Behind the nut of a guitar, the headstock has an opening for the neck's adjusting key. It needs a black lid that a dealer can take off with a small screwdriver.

Datum: the headstock's flat face, its centreline, and the line where the face begins to fall away from the neck. The nut's back stands 3 mm before that line. The opening is 10 mm wide and runs from the nut to a rounded end 32.5 mm past the line. Wood is sound on both sides and beyond it.

Strings pass at least 5.5 mm above the face. Tuner washers, 16 mm across, lie centred 23 mm to the treble side at 42.5 mm, and 16.8 mm at 63.6 mm.

No load but a careless thumb. 1,500 a year.

A flat lid is enough, so it is laser cut from 2 mm black ABS sheet and needs no tool of its own. With a low screw head on top it stays under the strings.

The lid starts 0.2 mm behind the nut, 28 mm wide, and narrows to a rounded tip about 44 mm past the fold line. The taper gives the tuner washers on the treble side more room.

Three 2.5 mm holes take small wood screws. Two sit 9.5 mm either side of the centreline, 4.5 mm outside the opening's edge. The third is on the centreline at 39 mm, 6.5 mm beyond the opening's end, so every screw bites solid wood. Around that third hole at least 3 mm of sheet is left.

The model, in CadQuery:

```python
"""Rod cover."""

import cadquery as cq

COVER_T = 2
ROD_COVER = [(-14, -2.8, 2), (14, -2.8, 2), (11, 28, 40), (0, 49, 4), (-11, 28, 40)]  # it starts at the nut
ROD_COVER_SCREWS = [(9.5, 5), (-9.5, 5), (0, 39)]


def rounded(corners, thickness):
    """A plate from corners (x, y, radius)."""
    plate = cq.Workplane("XY").polyline([c[:2] for c in corners]).close().extrude(thickness)
    for x, y, r in corners:
        corner = cq.selectors.NearestToPointSelector((x, y, thickness / 2))
        plate = plate.edges("|Z").edges(corner).fillet(r)
    return plate


cover = (
    rounded(ROD_COVER, COVER_T)
    .faces(">Z")
    .workplane(origin=(0, 0, 0))
    .pushPoints(ROD_COVER_SCREWS)
    .hole(2 * 1.25)
)

result = cover
```
